A 50 x 40 mm zinc-plated bar, the arm of a tyre changer, slides by hand through a steel sleeve and has to run without shake or grease in a wet, gritty workshop. This part guides it at the sleeve's rear end, in a room 114 mm wide and 82 mm high, centred on the bar, its two upper corners rounded to a radius of 4 mm. It bears against a steel plate 12 mm inside the sleeve's end. Four M8 studs stand 42 mm out of that plate, at ±42 mm to the sides, level with the bar's middle and 30 mm above it. Work on the tool presses the bar here with up to 2.2 kN. At the end of its travel a 13 mm screw head under the bar strikes this part from behind. The sleeve is welded, so its room may be slightly out of line with the bar. 600 a year.

Dry sliding on zinc in soap and grit calls for a plastic that neither swells nor needs grease: acetal, laser cut from 12 mm plate, so that it ends flush with the sleeve. Pressed down, the bar bears on 50 x 12 mm, and 2.2 kN gives 3.7 MPa.

The opening is 50.5 x 40.5 mm, half a millimetre of play in all. A welded sleeve can't promise that fit, so the guide floats: its outline is 113 x 81 mm, 0.5 mm free on each side, and the M8 studs pass through 9 mm holes. It is lined up on the bar before the nuts are tightened. Should it slip under load, the sleeve catches it after that half millimetre.

Below the opening the plate is solid for 20 mm, and there it meets the stop screw's head.

The part in OpenSCAD (millimetres):

```openscad
// Rear guide.

$fn = 96;

SIDES = [-1, 1];
CLEAR = [[3, 3.4], [4, 4.5], [5, 5.5], [6, 6.6], [8, 9], [10, 11]];  // clearance holes by thread
COLUMN = 120;
HOOD_T = 3;
HOOD_R = 4;
ROOM_H = 82;
ROOM_W = COLUMN - 2 * HOOD_T;
GUIDE_T = 12;
GUIDE_PLAY = 0.5;
GUIDE_FLOAT = 0.5;
REAR_STUDS = [for (s = SIDES, z = [0, 30]) [s * 42, z]];
BAR_W = 50;
BAR_H = 40;

t = GUIDE_T;
side_gap = GUIDE_FLOAT;
height = ROOM_H - 2 * GUIDE_FLOAT;
play = GUIDE_PLAY;
screws = REAR_STUDS;
d = lookup(8, CLEAR);

module plate() {
    r = HOOD_R + 1;
    offset(r = r)
        offset(delta = -r)
            square([ROOM_W - 2 * side_gap, height], center = true);
}

module bar() {
    square([BAR_W + play, BAR_H + play], center = true);
}

module studs() {
    for (p = screws)
        translate(p)
            circle(d = d);
}

translate([0, t, 0])
    rotate([90, 0, 0])
        linear_extrude(height = t)
            difference() {
                plate();
                bar();
                studs();
            }
```
